The front of a laboratory instrument needs a dark band that carries the product's name, 150 a year.

- It lies on a painted steel face. Measured from the machine's left edge and the bench, the face is flat from x 0 to 422 mm and from z 311 to 363 mm, but for a notch 3 mm wide at each top corner. The sheet ends in a cut edge at both sides and curves away at the top; at the bottom is the edge of an opening.
- An arm moves through that opening, so nothing may hang into it or stand more than 1 mm proud.
- It is wiped often, and gets splashes of dilute acid.
- No screws may show.

Polyester film resists dilute acid and wiping, takes print, and sticks flat to paint. At 0.3 mm it stays well inside the 1 mm allowed. Laser cutting needs no die for 150 pieces.

The band is 412 x 47 mm. It runs from x 5 to 417, so each end stops 5 mm short of the sheet's edge, where a cloth would catch the film. The top edge at z 362 keeps 1 mm from the upper bend; film that ran onto the curve would lift there. The bottom edge at z 315 stays 4 mm above the opening, away from the moving arm.

The corners have a 1 mm radius, since a sharp corner is the first place a cloth catches and peels. There are no holes: adhesive holds the whole face.

The model, in build123d:

```python
"""Name band."""

from build123d import *

SHEET = 1.5
NEST = 1  # gap between the wall at WALL_Y and the painted sheet in front of it
WALL_Y = 322
HEADER_Y = WALL_Y - SHEET - NEST
BAND_X, BAND_Z, BAND_T = (5, 417), (315, 362), 0.3


def block(x, y, z, mode=Mode.ADD, r=0, along=Axis.Z):
    """A box between limits, its edges along one axis rounded by r."""
    x, y, z = (sorted(v) for v in (x, y, z))
    solid = Solid.make_box(x[1] - x[0], y[1] - y[0], z[1] - z[0], Plane((x[0], y[0], z[0])))
    add(solid.fillet(r, solid.edges().filter_by(along)) if r else solid, mode=mode)


with BuildPart() as band:
    block(BAND_X, (HEADER_Y - BAND_T, HEADER_Y), BAND_Z, r=1, along=Axis.Y)

result = band.part
```
